Under a drone's battery tray, a cross member supports the middle and carries two antenna masts. Sizes count from the middle of the tray's underside, x across.

- Two carbon tubes, 16 mm outside, run fore and aft at x = ±44 with their axes 10 mm down. They carry this part.
- The masts stand on the tray at x = ±152. Each has an M12 stud through the tray, with a 6 mm nut below this part.
- Covers lie 29 mm below the tray.
- Battery: 13.8 kg, at up to twice its weight in flight. A third of that rests here, on the tray's middle 46 mm and on its edges, from x = ±113 to ±131. Between them the tray has windows.
- Handling: a hand may catch an antenna, 240 mm above the part's axis, with 50 N.
- Outdoors, dry.
- 50 a year.

There are 29 mm of height and a 6 mm nut to fit in them. A beam laid on top of the tubes would need 36 mm by itself, so the tubes have to pass through it. A 20 x 20 x 1.5 box section in 6061 does that, with its top against the tray and its axis on theirs.

The caught antenna is the worst load: 50 N x 0.24 m = 12 N m. The weakest section is at the studs' 12.5 mm holes. Its modulus is about 315 mm³, so a sideways pull gives some 38 MPa, a seventh of yield. A pull fore and aft twists the box instead, which is to be tested. The battery bends it far less: even if its whole 90 N lay on the tray's edges, around x = ±122, that would be 45 N x 0.078 m = 3.5 N m, at the tubes.

Stock section, sawn to 334 mm, leaves 15 mm beyond each mast. The holes are drilled in a jig: two crosswise for the tubes, with 0.1 mm for glue, and two upright ones of 12.5 mm for the studs. The section stays open at its ends, so that a spacer can go in round each stud and the nut does not crush the walls.

CAD program (OpenSCAD, mm):

```openscad
// Tray beam. Lies under the middle of the tray, on the two carbon tubes (rails), and carries the masts. Its axis lies on z = 0, 10 mm below the tray's underside.

$fn = 96;

TUBE_PLAY = 0.1;
// box section under the tray and the masts
BOX_SIDE = 20;
BOX_WALL = 1.5;
BOX_L = 334;
RAIL_X = 44;
RAIL_D = 16;
MAST_AT = [152, 0];
MAST_CLEAR = 12.5;

MAST_HOLES = [MAST_AT, [-MAST_AT[0], MAST_AT[1]]];

eps = 0.01;

module box_section() {
    inner = BOX_SIDE - 2 * BOX_WALL;
    difference() {
        cube([BOX_L, BOX_SIDE, BOX_SIDE], center = true);
        cube([BOX_L + 2 * eps, inner, inner], center = true);
    }
}

difference() {
    box_section();

    for (x = [-RAIL_X, RAIL_X])
        translate([x, 0, 0])
            rotate([90, 0, 0])
                cylinder(d = RAIL_D + TUBE_PLAY, h = BOX_SIDE + 2 * eps, center = true);

    for (p = MAST_HOLES)
        translate(p)
            cylinder(d = MAST_CLEAR, h = BOX_SIDE + 2 * eps, center = true);
}
```
